Patients rest a forearm on a foam pad beside them as they walk. This part carries the pad on two tube clamps. The datum is the pad's centre.
- The pad is 108 wide and 280 mm long with a flat underside, and is bonded on top.
- The clamps' flat tops are 50 wide and 40 mm long, centred 30 mm ahead of the datum and 80 mm behind it. Each has M5 threads 18 mm to either side.
- Nothing may stand up into the pad.
- The forearm brings 500 N, spread along the pad.
- No metal edge may touch the arm.
- It is wiped with disinfectant.
- 240 are needed each year.

A flat plate does the job, so it is laser cut from 5 mm 6061-T6 and anodised against the disinfectant.

At 92 × 264 mm it stays 8 mm inside the pad's edge all round. The foam overhangs the metal, and the arm meets no edge. The four M5 screws are countersunk, which leaves the bonding face flat.

Two windows of 56 × 54 mm save weight. They lie between and ahead of the clamps, so each clamp top is fully covered. The front window leaves two strips 18 mm wide. Of the 500 N, about 141 N lies ahead of that window's rear edge, at a mean lever of 40 mm. The strips then see 141 × 40/(2 × 18 × 5²/6), or about 38 MPa, far below yield.

CAD program (OpenSCAD, mm):

```openscad
// Arm tray.

$fn = 96;

CLAMP_SCREW = 18;
CLAMP_YS = [-100, 10];
ARM_PAD_Y = -70;
ARM_PAD_L = 280;
ARM_PAD_W = 108;
TRAY_T = 5;
CLEAR = 5.5; // M5
HANDS = [1, -1];

eps = 0.01;

module rounded_rectangle(w, l, r) {
    offset(r = r)
        square([w - 2 * r, l - 2 * r], center = true);
}

// Clearance hole for an ISO 10642 head, down from z = 0.
module countersink(m, clear, depth) {
    rotate_extrude()
        polygon([
            [0, eps],
            [1.12 * m, eps],
            [1.12 * m, 0],
            [clear / 2, clear / 2 - 1.12 * m],
            [clear / 2, -depth - eps],
            [0, -depth - eps]
        ]);
}

difference() {
    linear_extrude(height = TRAY_T)
        difference() {
            rounded_rectangle(ARM_PAD_W - 16, ARM_PAD_L - 16, 22);
            for (y = [-88, 25])
                translate([0, y])
                    rounded_rectangle(56, 54, 10);
        }

    for (s = HANDS, y = CLAMP_YS)
        translate([s * CLAMP_SCREW, y - ARM_PAD_Y, TRAY_T])
            countersink(5, CLEAR, TRAY_T);
}
```
